Lets a fitter set where a roof light's chain stops when shut. Origin: unit's left end, centre line, underside.

- Carries a 230 V microswitch: holes 9.5 mm apart at x 317.0, y −9.8, 6.4 mm thick, mid-height z 28.5.
- Moves from −5 to +3 mm along x on a deck at z 19.4, guided by a 5 mm stud at x 298, y 9.8.
- Clears a second, fixed switch on 5 mm posts at x 316.5 and 326, y 9.8, seat z 25.3.
- A cam, 9.5 mm wide and up to z 31, arrives from the left on both sides: at y −23.05 (shut, x 313.8) and at y +23.05 (open, x 328). Hold it against the switch rollers at any mounting angle; a tail may have rolled.
- Clamped by an M3 screw through the rear wall: inner face y 38.2, x 258, z 38.5.
- Ceiling z 48.2. V-0. 10,000 yearly.

Mains terminals and a steady switch position call for a stiff, flame-retardant plastic, so the slide is moulded in PBT-GF30 V0 with mostly 2 mm walls.

Its floor lies on the deck. A slot round the stud guides it, and the slot's ends stop it after 8 mm. A second slot clears the fixed switch's posts.

On each side, two walls 9.7 mm apart, with a roof at z 34.5, form a tunnel that gathers the cam, with 0.1 mm of play on each face at the roof. The outer wall runs on past the tunnel and backs the cam as it presses a roller. The tunnels' left mouths flare over 14 mm to gather a tilted tail.

The clamp screw pulls on a brass insert in a boss at the rear wall. A leaf 1.4 mm thick joins that boss to the slide, and bends so that tightening does not pull the slide askew. A thin barrier parts the two switches' terminals.

The part in build123d (millimetres):

```python
"""Switch slide. It carries the shut switch, roofs the cam on its way to either switch, and backs it there. It slides on the deck, under the open switch,
and a screw through the case's rear wall clamps it where the window seals."""

import math
from build123d import *

WIDTH = 80
HEIGHT = 50
WALL = 1.8
BEZEL_PROUD = 10
INSIDE_Y, INSIDE_TOP = WIDTH / 2 - WALL, HEIGHT - WALL
DRAFT = 1  # mouldings
PITCH = 20
LINKS = 36
CAM_HUB_D = 9.5
CAM_DWELL, CAM_FACE = (2, 8), 0.5  # from the tail pin
SASH_PIN_AT = 14.5
CROSS_BACK = 4.5
STROKE = 600
SHUT_AT, OVERRUN = 5, 2.5  # from each limit switch to its hard stop
SHUT_LEAST, SHUT_MOST = 2, 10  # the fitter sets the shut point to the window's seal
OPEN_AT = SHUT_AT + STROKE
TRAVEL = OPEN_AT + OVERRUN
SPROCKET_X = 368
SPROCKET_TEETH = 7
TRACK_R = PITCH / 2 / math.sin(math.pi / SPROCKET_TEETH)  # the sprocket's pitch radius, and half the runs' distance
TURN_X = 56  # centre of the magazine's turn
EXIT_X = SPROCKET_X + TRACK_R
DECK_Z = 19.4
SWITCH_T = 6.4
SWITCH_HOLES = 9.5
SWITCH_Y, SWITCH_Z, SWITCH_BOSS_D = 9.8, 28.5, 5
LEVER_PIVOT, LEVER_TIP, LEVER_ROLLER_D = (-7, 8.9), (14.5, 3.2), 4.8  # it trips with the lever level, the roller's top 14.5 from the holes
SLIDE_WALL, ROOF_Z, CAM_PLAY, GUIDE_PLAY = 2, 34.5, 0.1, 0.15
SLIDE_MOUTH, SLIDE_START, TUNNEL_END, SLIDE_END, BACKING_END, GUIDE_X = 272, 286, 300, 327, 333.5, 298
MOUTH_OUT, MOUTH_IN, MOUTH_UP = 3, 1, 4  # the tunnels' mouths gather a tail that has rolled, however the case is mounted
SETTING_AT = (258, 38.5)
SETTING_BOSS = (8, 5)
LEAF_T = 1.4
INSERT_HOLE = 3.92
UP = (Align.CENTER, Align.CENTER, Align.MIN)


def outline(corners):
    """A face through corners (x, y) or (x, y, radius), anticlockwise."""
    with BuildSketch() as sketch:
        Polygon(*[corner[:2] for corner in corners], align=None)
        for x, y, *radius in corners:
            if radius:
                fillet(sketch.vertices().sort_by_distance((x, y, 0))[0], radius[0])
    return sketch.sketch


def patch(x0, x1, y0, y1, radius=0):
    """A rectangle by its edges."""
    (x0, x1), (y0, y1), round_off = sorted((x0, x1)), sorted((y0, y1)), (radius,) if radius else ()
    return outline([(x0, y0, *round_off), (x1, y0, *round_off), (x1, y1, *round_off), (x0, y1, *round_off)])


def discs(places, d):
    with BuildSketch() as sketch:
        with Locations(*places):
            Circle(d / 2)
    return sketch.sketch


def slot(x0, x1, y, d):
    """A slot along x, between the centres of its ends."""
    with BuildSketch() as sketch:
        with Locations(((x0 + x1) / 2, y)):
            SlotCenterToCenter(abs(x1 - x0), d)
    return sketch.sketch


def raised(sketch, z0, z1, taper=0):
    """The sketch drawn from z0 to z1, up or down, narrowing by the taper."""
    start = Plane(origin=(0, 0, z0), z_dir=(0, 0, z1 - z0))
    prisms = []
    for face in sketch.faces():
        with BuildPart() as feature:
            extrude(Pos(0, 0, z0) * face, abs(z1 - z0), dir=start.z_dir)
            if taper:
                draft([side for side in feature.faces() if abs(side.normal_at().Z) < 0.5], start, taper)
        prisms.append(feature.part.solid())
    return Part(prisms)


def polar(radius, degrees):
    return Vector(radius, 0).rotate(Axis.Z, degrees)


TIP_SHUT = WIDTH / 2 + BEZEL_PROUD - (SASH_PIN_AT - CROSS_BACK)  # the tip rivet, with the crosspiece on the bezel


def on_track(s):
    """The point s along the rivets' line: from the sprocket's exit round it, along the rear run, and back along the front."""
    bend, run = TRACK_R * math.pi / 2, SPROCKET_X - TURN_X
    if s <= 0:
        return Vector(EXIT_X, s)
    if s <= bend:
        return Vector(SPROCKET_X, 0) + polar(TRACK_R, 90 * s / bend)
    if s <= bend + run:
        return Vector(SPROCKET_X + bend - s, TRACK_R)
    if s <= 3 * bend + run:
        return Vector(TURN_X, 0) + polar(TRACK_R, 90 * (s - run) / bend)
    return Vector(TURN_X + s - 3 * bend - run, -TRACK_R)


def rivet_places(out):
    """Every joint of the chain, tip first, with the chain out by so much."""
    s = -TIP_SHUT - out
    places = [on_track(s)]
    for _ in range(LINKS):
        s += PITCH
        for _ in range(8):
            s += PITCH - (on_track(s) - places[-1]).length
        places.append(on_track(s))
    return places


TAIL_SHUT, TAIL_OPEN, TAIL_STOP = (rivet_places(out)[-1].X for out in (SHUT_AT, OPEN_AT, TRAVEL))
OVERTRAVEL = SWITCH_Y + LEVER_PIVOT[1] + LEVER_TIP[1] + LEVER_ROLLER_D / 2 - (TRACK_R - CAM_FACE)
TRIP_AHEAD = LEVER_ROLLER_D / 2 * (math.sqrt(2) - 1) + OVERTRAVEL  # the roller from the cam's dwell, as the switch trips
SWITCHES = [(dwell + TRIP_AHEAD - LEVER_PIVOT[0] - LEVER_TIP[0], side) for dwell, side in ((TAIL_OPEN - CAM_DWELL[0], 1), (TAIL_SHUT + CAM_DWELL[1], -1))]  # open, shut
OPEN_SCREWS, SHUT_SCREWS = ([(x + way * SWITCH_HOLES / 2, side * SWITCH_Y) for way in (-1, 1)] for x, side in SWITCHES)
SETTING_RANGE = [SHUT_AT - SHUT_MOST, SHUT_AT - SHUT_LEAST]  # of the switch slide, along x
SWITCH_SEAT, SWITCH_PILOT = SWITCH_Z - SWITCH_T / 2, 1.8
KERB_Y, BACKING_Y = (TRACK_R + way * (CAM_HUB_D / 2 + CAM_PLAY) for way in (-1, 1))  # the cam runs between these faces
SLIDE_FLOOR, ROOF_TOP, FLANGE_Y = DECK_Z + SLIDE_WALL, ROOF_Z + SLIDE_WALL, BACKING_Y + SLIDE_WALL + MOUTH_OUT


def sided(corners, side):
    """An outline on the rear side, or its mirror image on the front."""
    return outline([(x, side * y, *radius) for x, y, *radius in corners][::side])


def slide_well():
    """The room over the slide's floor, between and beyond the two tunnels."""
    inside, beyond = KERB_Y - SLIDE_WALL, KERB_Y + 1
    half = [(SLIDE_START + SLIDE_WALL, inside, 1), (TUNNEL_END, inside, 0.8), (TUNNEL_END, beyond), (SLIDE_END + 1, beyond)]
    return outline([(x, -y, *radius) for x, y, *radius in half] + half[::-1])


(x, z), (wide, deep), (back, ahead) = SETTING_AT, SETTING_BOSS, SETTING_RANGE
outer, inner, leaf = BACKING_Y + SLIDE_WALL, KERB_Y - SLIDE_WALL, INSIDE_Y - 0.4
with BuildPart() as slide:
    add(raised(patch(SLIDE_START, SLIDE_END, -KERB_Y, KERB_Y), ROOF_Z, DECK_Z, DRAFT / 2))
    for side in (-1, 1):
        kerb = [(SLIDE_MOUTH, inner - MOUTH_IN, 0.5), (SLIDE_START, inner), (SLIDE_START + 1, inner), (SLIDE_START + 1, KERB_Y), (SLIDE_START, KERB_Y), (SLIDE_MOUTH, KERB_Y - MOUTH_IN, 0.5)]
        backing = [(SLIDE_MOUTH, BACKING_Y + MOUTH_OUT, 0.5), (SLIDE_START, BACKING_Y), (BACKING_END, BACKING_Y, 0.5), (BACKING_END, outer, 0.5), (SLIDE_START, outer), (SLIDE_MOUTH, FLANGE_Y, 0.5)]
        roof = [(SLIDE_MOUTH, inner - MOUTH_IN), (SLIDE_START, inner), (TUNNEL_END, inner), (TUNNEL_END, BACKING_Y, 2), (BACKING_END, BACKING_Y), (BACKING_END, FLANGE_Y, 2), (SLIDE_MOUTH, FLANGE_Y)]
        add([raised(sided(wall, side), ROOF_Z, DECK_Z, DRAFT / 2) for wall in (kerb, backing)])
        add(raised(sided(roof, side), ROOF_Z, ROOF_TOP))
    extrude(Plane.XZ * outline([(SLIDE_MOUTH, DECK_Z), (SLIDE_START, DECK_Z), (SLIDE_MOUTH, DECK_Z + MOUTH_UP)]), WIDTH / 2, both=True, mode=Mode.SUBTRACT)
    add(raised(slide_well(), ROOF_Z, SLIDE_FLOOR, DRAFT / 2), mode=Mode.SUBTRACT)
    # The cross wall runs under the case's ceiling, and the keeper under the open switch
    add(raised(patch(SLIDE_START, SLIDE_START + SLIDE_WALL, -FLANGE_Y, FLANGE_Y), ROOF_Z, INSIDE_TOP - 0.4, DRAFT / 2))
    add(raised(patch(TUNNEL_END + 6, SLIDE_END - 1, inner - 2.6, inner - 1), SLIDE_FLOOR, SWITCH_SEAT - 0.2, DRAFT / 2))
    add(raised(patch(TUNNEL_END + 2, SLIDE_END - 1, -0.8, 0.8), SLIDE_FLOOR, SWITCH_Z + SWITCH_T / 2, DRAFT / 2))  # a barrier between the switches' terminals
    add(raised(discs(SHUT_SCREWS, SWITCH_BOSS_D), SLIDE_FLOOR, SWITCH_SEAT, DRAFT))
    add(raised(discs(SHUT_SCREWS, SWITCH_PILOT), SWITCH_SEAT, DECK_Z, DRAFT / 2), mode=Mode.SUBTRACT)
    for start, end in ((GUIDE_X - ahead + GUIDE_PLAY, GUIDE_X - back - GUIDE_PLAY), (OPEN_SCREWS[0][0] - ahead, SLIDE_END)):  # the first slot's ends are the stops
        add(raised(slot(start, end, SWITCH_Y, SWITCH_BOSS_D + 2 * GUIDE_PLAY), DECK_Z, SLIDE_FLOOR), mode=Mode.SUBTRACT)
    # A leaf lets the screw draw the insert against the wall without pulling the slide askew
    arm = [(x, leaf - LEAF_T), (SLIDE_START, leaf - LEAF_T, 1), (SLIDE_START, FLANGE_Y - 1), (SLIDE_START + SLIDE_WALL, FLANGE_Y - 1), (SLIDE_START + SLIDE_WALL, leaf, 2), (x, leaf)]
    add(raised(outline(arm), ROOF_Z, z + wide / 2 - 0.5, DRAFT / 2))
    add(raised(patch(x - wide / 2, x + wide / 2, INSIDE_Y - deep, INSIDE_Y, 1.2), ROOF_Z, z + wide / 2, DRAFT / 2))
    with Locations(Plane.XZ.offset(-INSIDE_Y) * Pos(x, z)):
        Cylinder(INSERT_HOLE / 2, deep, align=UP, mode=Mode.SUBTRACT)

result = slide.part
```
